A robot vacuum blows its air out through a grille in its curved side wall. This seal joins the exhaust duct to that wall. Its datum is the middle of the duct's flat rim, with x forward, y up and z out toward the wall.

- The rim is 50 x 44 mm outside and 44 x 38 mm inside.
- The wall's inner face is 4.3 mm out at the middle. It is straight ahead of x -9.5 and curves in behind that, with a radius of 93 mm about an upright axis.
- The wall also leans by 0.6°, its top outward.
- The duct is lowered beside the wall and then pushed about 2.5 mm toward it.
- The exhaust is warm and filtered, at low pressure. It must not leak back into the robot.
- One a robot, 300,000 a year.

The gap isn't even: it shrinks from 4.3 mm at the middle to about 2.9 mm at the rear edge. A flat strip thick enough for the front would be crushed at the rear and push the duct askew. So the frame is moulded in foam, with one flat face for the rim and one that follows the wall's curve and lean.

It stands 1.4 mm proud of the wall everywhere. That is a squeeze of about a quarter where it is thickest and a third where it is thinnest, and less than the 2.5 mm by which the duct is pushed home.

The opening is 43 x 37 mm, half a millimetre inside the rim's edge on each side. The frame is 4 mm wide, 1 mm more than the rim, so that the tall, soft wall of foam doesn't tip over.

CAD program (CadQuery, mm):

```python
"""Grille gasket, built on the middle of the duct's rim: x forward, y up, z out toward the wall.

The figures of the wall and the collar are in the robot's axes: x forward from the wheel axle, y to its left, z up.
"""

import cadquery as cq

DRAFT, STEEP = 1, 0.6  # usual draft; on tall walls and seats
BODY_Y = 157
FLANK_R = 96
FLANK_X = -63
WALL_TOP = 90
FLOOR = 32
COLLAR_AT, COLLAR, COLLAR_Y = (-53.5, 63), (44, 38), (-144.4, -146.6, -149.6)  # x, z; its opening; back, floor, rim


def oblong(length, width, r):
    return cq.Sketch().rect(length, width).vertices().fillet(r)


GRILLE_GASKET = (COLLAR[0] - 1, COLLAR[1] - 1, 4, 1.4)


def curved_gasket(length, height, width, squeeze):
    """Moulded, with a face that follows the side wall."""
    inset = 2.8 - squeeze
    r = FLANK_R - inset
    flank_x = FLANK_X - COLLAR_AT[0]
    flank_z = BODY_Y - FLANK_R + COLLAR_Y[2]
    end = -COLLAR_AT[0]
    room = (
        cq.Workplane("XZ", origin=(0, WALL_TOP - COLLAR_AT[1], 0))
        .moveTo(end, flank_z + r)
        .lineTo(flank_x, flank_z + r)
        .tangentArcPoint((flank_x - r, flank_z), relative=False)
        .lineTo(end, flank_z)
        .close()
        .extrude(WALL_TOP - FLOOR, taper=STEEP)
    )
    opening = cq.Workplane("XY").placeSketch(oblong(length, height, 2)).extrude(9, taper=-DRAFT)
    return (
        cq.Workplane("XY")
        .placeSketch(oblong(length + 2 * width, height + 2 * width, 3))
        .extrude(9, taper=DRAFT)
        .cut(opening)
        .intersect(room)
    )


result = curved_gasket(*GRILLE_GASKET)
```
